Cover the left driven wheel and its gearmotor from above, so that hands, clothing and straps stay off the tyre. It is also the face of the robot. Two a year.

Datum: the floor under the drive axle on the robot's centre line, x forward, y left, z up.
- Fixing: a chassis rail with its outer face at y 154, from z 280 to 310. It has pilot holes for 4.2 mm tapping screws at x -70 and 145, z 295.
- Tyre: 340 mm diameter, 76 mm wide, centred at y 262, z 170. It can rise 16 mm and move 6 mm forward.
- Suspension spring: 38 mm thick at y 194, its top at z 346 where x is 160.
- A mudguard covers the rail's face behind x -92, up to z 346. It also arches over the tyre's rear, out to y 298, from x -96 and z 342 down to x -146 and z 302.
- The deck above begins at z 430. Stay inside y 305.

Expect knocks from boots and door frames. It comes off for service.

The tyre at full rise reaches z 356, so the skin has to pass over it and still stay low. I shape it as a crown, up to about 399 mm high at the rail, that falls toward the wheel and flares out to y 300, the tyre's own edge. About 8 mm remain over the tread at full rise. The part ends at x 162, and leaves the gearmotor bare from there to its end at x 328. Its case is closed there, and its freewheel lever has to stay in reach.

A surface curved both ways would need a mould, which two a year cannot carry. It is sintered in PA12, then filled and painted. PA12 also gives way under a boot where a brittle plastic would crack.

The skin is 8.5 mm thick, measured upright. Along the chassis a flat wall of 13 mm joins it and takes the two screws, in 4.5 mm holes, with their heads sunk 10 mm into it. The part weighs about 0.7 kg. The wall stiffens the crown's inner edge and closes the gap above the rail. Toward the rear it is cut away below z 350 and behind x -88, so the mudguard lies flat on the rail beside it. The rear screw sits behind the tyre, so the wheel comes off first.

The wall alone holds the skin off the tyre, and 3 mm would be too soft for that. With PA12 at 1700 N/mm², 10 N on the outer edge would turn the wall's top by 10 x 145 x 92 / (1700 x 562) = 0.14 rad, and the edge would drop 20 mm. A leaning hand would press it on the turning tyre. So the wall is 13 mm thick, and its 562 mm⁴ become 250 x 13³ / 12 = 45,800 mm⁴. A hand that leans on the edge with 100 N turns the wall's top by 100 x 145 x 92 / (1700 x 45,800) = 0.017 rad, and the edge drops 2.5 mm of the 8. The wall stays 8 mm clear of the spring. The skin's own bending comes on top. It stands out 133 mm from the wall, and taken as flat, a skin of 3.5 mm would bend by 100 x 133³ / (3 x 1700 x 310 x 3.5³ / 12) = 42 mm. At 8.5 mm it bends 2.9 mm, so wall and skin together use 5.4 mm of the 8. The screws and the rail give a little too, so the first one's edge is pressed with 100 N over a standing wheel at full rise before the robot drives. If it touches, the skin has to be thicker, for which there is room above.

CAD program (CadQuery, mm):

```python
"""Left shroud."""

import cadquery as cq

TUBE = 30
CLEAR = {3: 3.4, 4: 4.5, 5: 5.5, 6: 6.6, 8: 9, 10: 11}  # ISO 273 clearance holes
WALL_Y = 124
FRAME_Z = 280
SHROUD_ROWS = [(-150, 375, 222, 357), (-100, 389, 288, 352), (-60, 394, 298, 365), (-20, 396, 300, 372), (40, 394, 300, 362), (100, 388, 299, 342), (160, 381, 288, 339)]
SKIN, COVER_Y = 3, WALL_Y + TUBE  # SKIN is left under the screws' heads
SHROUD_SKIN, SHROUD_WALL, HEAD_RECESS = 8.5, 13, 10  # stiff enough to keep a leaning hand off the tyre; the recesses' diameter
COVER_SCREW_Z = FRAME_Z + TUBE / 2
SHROUD_SCREWS = (-70, 145)


def shroud_section(x, top, edge_y, edge_z):
    """A slice of the skin: a crown over the gearbox that flares out over the tyre."""
    span, drop = edge_y - COVER_Y - 1, top - edge_z
    upper = [cq.Vector(x, COVER_Y + 1 + span * f, top - drop * g) for f, g in ((0, 0), (0.3, 0.1), (0.55, 0.5), (0.8, 0.76), (1, 1))]
    lower = [p - cq.Vector(0, 0, SHROUD_SKIN) for p in upper]
    return cq.Wire.assembleEdges([
        cq.Edge.makeSpline(upper),
        cq.Edge.makeLine(upper[-1], lower[-1]),
        cq.Edge.makeSpline(lower[::-1]),
        cq.Edge.makeLine(lower[0], upper[0]),
    ])


skin = cq.Workplane(obj=cq.Solid.makeLoft([shroud_section(*row) for row in SHROUD_ROWS]))

first, last = SHROUD_ROWS[0], SHROUD_ROWS[-1]
crest = [(first[0] - 2, first[1] + 2), *[(x, top + 2.5) for x, top, _, _ in SHROUD_ROWS[1:-1]], (last[0] + 2, last[1] + 2)]
wall = (  # the wall that is screwed to the top rail
    cq.Workplane("XZ", origin=(0, COVER_Y + SHROUD_WALL, 0))
    .spline(crest)
    .lineTo(last[0] + 2, FRAME_Z + 4)
    .lineTo(-88, FRAME_Z + 4)
    .lineTo(-88, 350)
    .lineTo(first[0] - 2, 350)
    .close()
    .extrude(SHROUD_WALL)
)

screws = cq.Workplane("XZ", origin=(0, COVER_Y, 0)).pushPoints([(x, COVER_SCREW_Z) for x in SHROUD_SCREWS])
holes = screws.circle(CLEAR[4] / 2).extrude(-SKIN)
recesses = (
    cq.Workplane("XZ", origin=(0, COVER_Y + SKIN, 0))
    .pushPoints([(x, COVER_SCREW_Z) for x in SHROUD_SCREWS])
    .circle(HEAD_RECESS / 2)
    .extrude(-(SHROUD_WALL - SKIN))
)

result = skin.union(wall).cut(holes).cut(recesses)
```
